Mounting plate for the electrics of a control cabinet, 457 x 357 mm inside. Datum: the plate's middle, seen from the front; places are (right, up) in mm.
- Cabinet: four M4 standoffs at (±195, ±150), 10 mm high. The plate goes in from the front, past a lock strip that begins 207 mm to the right.
- Four motor drivers at (±115, 97) and (±160, 97): M4, 56 above and below.
- Circuit boards, M3 corners: 140 x 100 at (0, 97), 100 x 66 at (-125, -38).
- Wiring duct at (0, 22): M4, ±140 across.
- Switchgear rail at (105, -38): M4, ±82 across.
- Filter at (-20, -38): M4, 33 above and below.
- Two power supplies at (-65, -101) and (-65, -143): M4 threads in their bases, ±75 across.
- Load: about 3.5 kg, upright.
- It belongs to the protective earth.
- All but the supplies must come off from the front.
- 200 a year.

The plate is wired on the bench and then screwed in, so everything on it must hold without a hand behind it. Drivers, duct, rail and filter get 5.4 mm holes for pressed-in M4 nuts, and the boards 4.2 mm holes for pressed-in M3 standoffs. The supplies have threads of their own, so they get 4.5 mm holes and are screwed from behind before the plate goes in. Four more 4.5 mm holes take the cabinet's standoffs.

Galvanised DX51D stays bare: paint would insulate the units from the protective earth. The sheet is 2 mm thick, enough for pressed-in nuts to grip and for 3.5 kg of parts between four corner screws.

It is a flat laser cutting of 410 x 320 mm with 4 mm corners. That leaves over 18 mm to the cabinet's walls all round, and 2 mm to the lock strip as the wired plate goes in.

The part in FreeCAD (millimetres):

```python
"""Back plate."""

import FreeCAD as App
import Part
from FreeCAD import Vector

CLEAR = {3: 3.4, 4: 4.5, 5: 5.5, 6: 6.6, 8: 9}


def grid(xs, ys):
    return [(x, y) for x in xs for y in ys]


def corners(width, height):
    return grid((-width / 2, width / 2), (-height / 2, height / 2))


DUCT_Y = 22
DUCT_SCREWS = ((-140, 0), (140, 0))
BACK_W = 410
BACK_H = 320
BACK_T = 2
BACK_SCREWS = corners(390, 300)
DRIVER_AT = [(x, 97) for x in (160, 115, -160, -115)]
DRIVER_SCREWS = ((0, -56), (0, 56))
SUPPLY_AT = ((-65, -143), (-65, -101))
SUPPLY_SCREWS = ((-75, 0), (75, 0))
HAT_AT = (105, -38)
HAT_SCREWS = ((-82, 0), (82, 0))
FILTER_AT = (-20, -38)
FILTER_SCREWS = ((0, -33), (0, 33))
STANDOFF_D, CLINCH_D = {3: 4.2, 4: 7.1}, {4: 5.4, 5: 6.4, 6: 8.7}  # holes of self-clinching standoffs and nuts
MOTION_AT = (0, 97)
MOTION_SCREWS = corners(140, 100)
HEAT_AT = (-125, -38)
HEAT_SCREWS = corners(100, 66)
BACK_NUTS = [(x + u, y + v) for places, screws in ((DRIVER_AT, DRIVER_SCREWS), ([HAT_AT], HAT_SCREWS), ([FILTER_AT], FILTER_SCREWS), ([(0, DUCT_Y)], DUCT_SCREWS))
             for x, y in places for u, v in screws]


def hole(body, d, z0, z1, points=((0, 0),)):
    return body.cut([Part.makeCylinder(d / 2, z1 - z0, Vector(x, y, z0)) for x, y in points])


def plate(across, along, radius, z0, z1):
    """A rectangle with round corners; each size is a width about the origin, or its two edges."""
    (x0, x1), (y0, y1) = [size if isinstance(size, tuple) else (-size / 2, size / 2) for size in (across, along)]
    box = Part.makeBox(x1 - x0, y1 - y0, z1 - z0, Vector(x0, y0, z0))
    upright = [e for e in box.Edges if e.BoundBox.ZLength > (z1 - z0) / 2]
    return box.makeFillet(radius, upright)


BOARD_POSTS = [(x + u, y + v) for (x, y), screws in ((MOTION_AT, MOTION_SCREWS), (HEAT_AT, HEAT_SCREWS)) for u, v in screws]

piece = plate(BACK_W, BACK_H, 4, 0, BACK_T)
piece = hole(piece, CLEAR[4], 0, BACK_T, BACK_SCREWS + [(x + u, y + v) for x, y in SUPPLY_AT for u, v in SUPPLY_SCREWS])
piece = hole(piece, STANDOFF_D[3], 0, BACK_T, BOARD_POSTS)
piece = hole(piece, CLINCH_D[4], 0, BACK_T, BACK_NUTS)

result = piece
Part.show(result)
```
